The outer end of a helium-filled motor housing needs a closure that also carries its connections. Zero is the housing's end face, z outwards, y up. The tube is 98 mm inside and 104 outside; the motor's back is at z = -10, and its leads need room. Eight M5 tie bolts pass at (±45.3, ±35.4) and (±35.4, ±45.3). The outer face lies at z = 25. It takes an M20 × 1.5 gas fitting at (-11, 41), an M6 relief valve at (5, -31), and at (-14, -38) a connector with an 11.1 mm body and four M3 screws on a 15.1 mm square. An earth screw, M4, goes inside. A 12 mm pipe runs along z at x = -63, held by a clip with two M3 screws 28 mm apart at z = 15. Pressure is 8 bar, at most 19. 300 a year.

Several small threads and seal faces share this piece, and 304 resists stripping and bruising, so I turn it from that and then mill and drill it. It is a disc 125 mm across, which just carries the tie bolts' heads.

A 9 mm spigot with an O-ring groove centres it in the tube. Behind that, a 90 mm recess runs 13 mm into the disc to give the leads room, and leaves a 12 mm floor. Taken as freely supported at the bolt circle, the floor sees about 54 MPa at 19 bar. The ports raise that locally, but 304 yields at 205.

The fitting, connector and relief valve each sit over a shallow pocket for an O-ring, so they close metal to metal. The M3 and earth threads are blind and cannot leak. One side is cut flat at x = -57, exactly where the pipe's surface runs, so the clip can hold the pipe against it.

The part in FreeCAD (millimetres):

```python
"""End plate."""

import FreeCAD as App
import Part
from FreeCAD import Vector
from math import cos, radians, sin, tan


def polar(r, *angles):
    return [(r * cos(radians(a)), r * sin(radians(a))) for a in angles]


def corners(u, v):
    return [(-u, -v), (u, -v), (u, v), (-u, v)]


PITCH = {3: 0.5, 4: 0.7, 5: 0.8, 6: 1, 8: 1.25, 12: 1.75}
CLEAR = {3: 3.4, 4: 4.5, 5: 5.5, 6: 6.6, 8: 9, 12: 13}
gland_w, gland_h = 3.4, 2  # radial groove for a 2.5 cord
face_seal_d, face_seal_h = 16, 1.5  # pocket for an O-ring 12 x 2
spigot_play = 0.08
lead_l = 1.5
edge = 0.5
lead_h = lead_l * tan(radians(30))  # lead-in for O-rings
block_w = 108
side = block_w / 2
plate_t = 12
housing_l = 98
housing_bore, housing_groove = 98, 4.2
end_x = side + plate_t + housing_l
end_d, end_t, end_flat = 125, 25, 57
end_spigot_l, end_room_d, end_room_l = 9, 90, 13
tie_bolts = [p for q in polar(57.5, 38, 52) for p in corners(*q)]
return_at, connector_at, relief_at = (-11, 41), (-14, -38), (5, -31)
connector_holes = corners(7.55, 7.55)
connector_screws = [(connector_at[0] + u, connector_at[1] + v) for u, v in connector_holes]
end_tap, return_tap, end_port_l, return_seal_d, relief_seal_d, relief_seal_h = 7.5, 16.5, 19, 24.5, 10, 1.15
connector_hole = 11.5
earth_at = (14, -5)
saddle_x = 179
saddle_span = 14
nipple_d = 20
nipple_pitch = 1.5
UP = Vector(0, 0, 1)
DOWN = Vector(0, 0, -1)


def spigot(bore, length, *grooves):
    """A spigot with a lead-in and O-ring grooves."""
    r = (bore - spigot_play) / 2
    straight = length - lead_l
    body = Part.makeCylinder(r, straight, Vector(0, 0, 0), DOWN)
    body = body.fuse(Part.makeCone(r, r - lead_h, lead_l, Vector(0, 0, -straight), DOWN))
    for z in grooves:
        base = Vector(0, 0, z - gland_w / 2)
        ring = Part.makeCylinder(bore / 2, gland_w, base)
        ring = ring.cut(Part.makeCylinder(bore / 2 - gland_h, gland_w, base))
        body = body.cut(ring)
    return body


def drilled(d, depth, at, direction=DOWN):
    return Part.makeCylinder(d / 2, depth, at, direction)


def tapped(size, depth, at, direction=DOWN):
    return [
        drilled(size, depth, at, direction),
        drilled(round(size - PITCH[size], 1), depth + 1.6 * PITCH[size], at, direction),
    ]


def top(place):
    return Vector(place[0], place[1], end_t)


plate = Part.makeCylinder(end_d / 2, end_t)
plate = plate.makeChamfer(edge, [e for e in plate.Edges if isinstance(e.Curve, Part.Circle)])
plate = plate.fuse(spigot(housing_bore, end_spigot_l, -housing_groove)).removeSplitter()

full_l = end_t + end_spigot_l
cuts = [
    Part.makeCylinder(end_room_d / 2, end_spigot_l + end_room_l, Vector(0, 0, -end_spigot_l)),
    Part.makeBox(end_d, 2 * end_d, 2 * full_l, Vector(-end_flat - end_d, -end_d, -full_l)),
]
cuts += [drilled(CLEAR[5], full_l, top(p)) for p in tie_bolts]
cuts += [
    drilled(6, full_l, top(relief_at)),
    drilled(nipple_d - nipple_pitch, end_port_l, top(return_at)),
    drilled(nipple_d, return_tap, top(return_at)),
    drilled(return_seal_d, face_seal_h, top(return_at)),
    drilled(connector_hole, end_port_l, top(connector_at)),
    drilled(face_seal_d, face_seal_h, top(connector_at)),
    drilled(relief_seal_d, relief_seal_h, top(relief_at)),
]
for p in connector_screws:
    cuts += tapped(3, end_tap, top(p))
cuts += tapped(4, end_tap, Vector(earth_at[0], earth_at[1], end_room_l), UP)
for y in (-saddle_span, saddle_span):
    cuts += tapped(3, end_tap, Vector(-end_flat, y, saddle_x - end_x), Vector(1, 0, 0))

for tool in cuts:
    plate = plate.cut(tool)

result = plate.removeSplitter()
Part.show(result)
```
